The pressure hose of a cleaning drone hangs from one block, which also shares out the water. We need 150 a year.

Datum: the axis of the hose's coupler, on top of a 3 mm tray, x right, y forward. The tray will be holed to suit. It ends at x -57 and 25, and at y -24 with 30 mm corners; a hood begins at y 33.

The coupler screws in from below, with a 19 mm hexagon. An elbow to the lance screws in from above on the same axis. The block also takes a pressure gauge, read from behind, and a relief valve with a 19 mm hexagon. All four have G1/4 studs, 12 mm long.

Pressure is 310 bar, with relief at 340, and the flow is 15 litres a minute. The hose pulls down with 295 N throughout the flight. Detergent gets everywhere.

The pull should not hang on screws. So the block stands on the tray with a 4 mm flange, and the coupler passes down through a hole. The hose's 295 N presses the flange onto the sheet, and two M4 bolts only keep it in place.

Two round towers, 35 mm high, each take a port from above and one from below. At 18 mm deep the ports meet in the middle, so the water runs straight through. The second tower, for gauge and valve, stands 32 mm to the left, which leaves 10 mm between the hexagons' corners.

A 6 mm gallery drilled from the left end joins the towers, and a G1/8 plug closes it. A web 16 mm wide surrounds it.

The upper towers are 21 mm across, 3.9 mm outside the thread. At 310 bar the hoop stress is about 71 MPa, a quarter of yield for 6061-T6. The block is milled from three sides, tapped, and hard anodised against wear and detergent.

CAD program (OpenSCAD, mm):

```openscad
/* Hose anchor. The inlet manifold. One tower takes the hanging hose's coupler from below and the elbow to the lance from above, the other the relief valve and the gauge. */

$fn = 96;
eps = 0.01;

G14 = 13.16;
G14_TAP_DRILL = 11.8;
PORT_DEPTH = 18;
PORT_THREAD = 14.2;
G18 = 9.73;
G18_TAP_DRILL = 8.8;
SMALL_PORT_DEPTH = 12;
SMALL_PORT_THREAD = 9.5;
CLEAR_M4 = 4.5;
WATER_BORE = 6;

// the manifold between the fittings
ANCHOR_H = 4;
ANCHOR_TOP = 35;
ANCHOR_D = 22;
ANCHOR_BRANCH = -32;
ANCHOR_WEB = [16, 25];  // width, height
ANCHOR_END = -55;

ANCHOR_TOWERS = [0, ANCHOR_BRANCH];
ANCHOR_BOLTS = [[ANCHOR_D / 2 + 6, 0], [ANCHOR_BRANCH / 2, -16]];

// A hole from the origin up along z, open at its mouth.
module drill(d, depth) {
    translate([0, 0, -eps])
        cylinder(d = d, h = depth + eps);
}

// thread: the tapped length
module port(d, tap_drill, depth, thread) {
    drill(d, thread);
    drill(tap_drill, depth);
}

module anchor_flange() {
    offset(r = 4) offset(delta = -4)
        polygon([
            [ANCHOR_END, -ANCHOR_WEB[0] / 2 - 3],
            [ANCHOR_BRANCH - 4, -22],
            [4, -22],
            [23, -8],
            [23, 13],
            [ANCHOR_END, 13]
        ]);
}

module web() {
    // fillets where the web meets the towers
    offset(r = -6.5) offset(delta = 6.5) {
        translate([ANCHOR_END, -ANCHOR_WEB[0] / 2])
            square([-ANCHOR_END, ANCHOR_WEB[0]]);
        for (x = ANCHOR_TOWERS)
            translate([x, 0])
                circle(d = ANCHOR_D);
    }
}

module anchor_ports() {
    for (x = ANCHOR_TOWERS) {
        translate([x, 0, ANCHOR_TOP])
            rotate([180, 0, 0])
                port(G14, G14_TAP_DRILL, PORT_DEPTH, PORT_THREAD);
        translate([x, 0, 0])
            port(G14, G14_TAP_DRILL, PORT_DEPTH, PORT_THREAD);
    }
}

module anchor_gallery() {
    translate([ANCHOR_END, 0, ANCHOR_TOP / 2])
        rotate([0, 90, 0]) {
            port(G18, G18_TAP_DRILL, SMALL_PORT_DEPTH, SMALL_PORT_THREAD);
            drill(WATER_BORE, -ANCHOR_END - 3);
        }
}

module anchor_bolt_holes() {
    for (at = ANCHOR_BOLTS)
        translate(at)
            drill(CLEAR_M4, ANCHOR_H + eps);
}

difference() {
    union() {
        linear_extrude(ANCHOR_H)
            anchor_flange();
        linear_extrude(ANCHOR_WEB[1])
            web();
        for (x = ANCHOR_TOWERS)
            translate([x, 0, 0])
                cylinder(d = ANCHOR_D - 1, h = ANCHOR_TOP);
    }
    anchor_ports();
    anchor_gallery();
    anchor_bolt_holes();
}
```
